- Four of these hang a camera cradle under a drone's plate and keep rotor shake at 300 Hz out of the picture. Cradle and camera weigh about 20 g together.
- Datum: midway between the two facing surfaces, which are 4.8 apart.
- Each surface belongs to a wall 2.5 thick with a 3 mm hole on the common axis.
- Beyond the lower wall there is a recess 5.3 across and 1.4 deep. Beyond the upper wall, 5.6 across is free.
- The set should let the cradle ring below 100 Hz, and die out quickly.
- It must be fitted by hand without loose fasteners, and hold in a crash.
- 20,000 a year.

One piece of silicone can be spring, damper and fastener at once. It is compression moulded round a core pin.

The middle is a ball 6.2 mm across and 4.8 mm high, which fills the gap. At each end a 3 mm neck, 2.5 mm long, passes the wall, and a button 4.9 mm across holds behind it with a ledge of 0.95 mm. The button tapers to 3 mm, so it starts in the hole and can be pulled through.

The ball is hollow to make it softer. I estimate 4.5 N/mm upright for the set of four: √(4500 / 0.020) / 2π = 75 Hz, a quarter of the rotors' 300 Hz. That has to be tested.

The hollow is 2.4 mm across and the bore 1.6 mm. The cured rubber must stretch by half to strip off the pin, so I make the hollow no wider.

The model, in OpenSCAD:

```openscad
// Damper. A hollow ball with a neck and a button at each end; its origin is the ball's centre.

$fn = 96;

PLATE_T = 2.5;
DAMPER_NECK = 3;
BALL_D = 6.2;
BALL_H = 4.8;
BALL_R = 1.5;
BUTTON_D = 4.9;
BUTTON_TOP_D = 3;
BUTTON_H = 1.4;
DAMPER_BORE = 1.6;
// no wider than the bore can stretch when the ball is stripped off its core pin
HOLLOW_D = 2.4;
HOLLOW_H = 2.4;
HOLLOW_CONE = 30;
HOLLOW_R = 1.2;

// Points along an arc, both ends included.
function arc(centre, r, from, to) =
    let (n = ceil(abs(to - from) * $fn / 360))
    [for (i = [0:n])
        let (a = from + (to - from) * i / n)
        centre + r * [cos(a), sin(a)]];

// The same points in reverse order, mirrored to the other side of z = 0.
function flipped(points) =
    [for (i = [len(points) - 1:-1:0]) [points[i].x, -points[i].y]];

// Half the damper's hollow (r, z), from the top down to its middle
function damper_bore() =
    let (r = DAMPER_BORE / 2, top = BALL_H / 2 + PLATE_T + BUTTON_H)
    concat(
        [[r, top], [r, HOLLOW_H / 2 + (HOLLOW_D / 2 - r) / tan(HOLLOW_CONE)]],
        arc([HOLLOW_D / 2 - HOLLOW_R, HOLLOW_H / 2 - HOLLOW_R * tan(HOLLOW_CONE / 2)],
            HOLLOW_R, HOLLOW_CONE, 0)
    );

ball = BALL_H / 2;
neck = BALL_H / 2 + PLATE_T;

half = concat(
    arc([BALL_D / 2 - BALL_R, ball - BALL_R], BALL_R, 0, 90),
    [
        [DAMPER_NECK / 2, ball],
        [DAMPER_NECK / 2, neck],
        [BUTTON_D / 2, neck],
        [BUTTON_D / 2, neck + 0.3],
        [BUTTON_TOP_D / 2, neck + BUTTON_H]
    ],
    damper_bore()
);

module damper() {
    rotate_extrude()
        polygon(concat(half, flipped(half)));
}

damper();
```
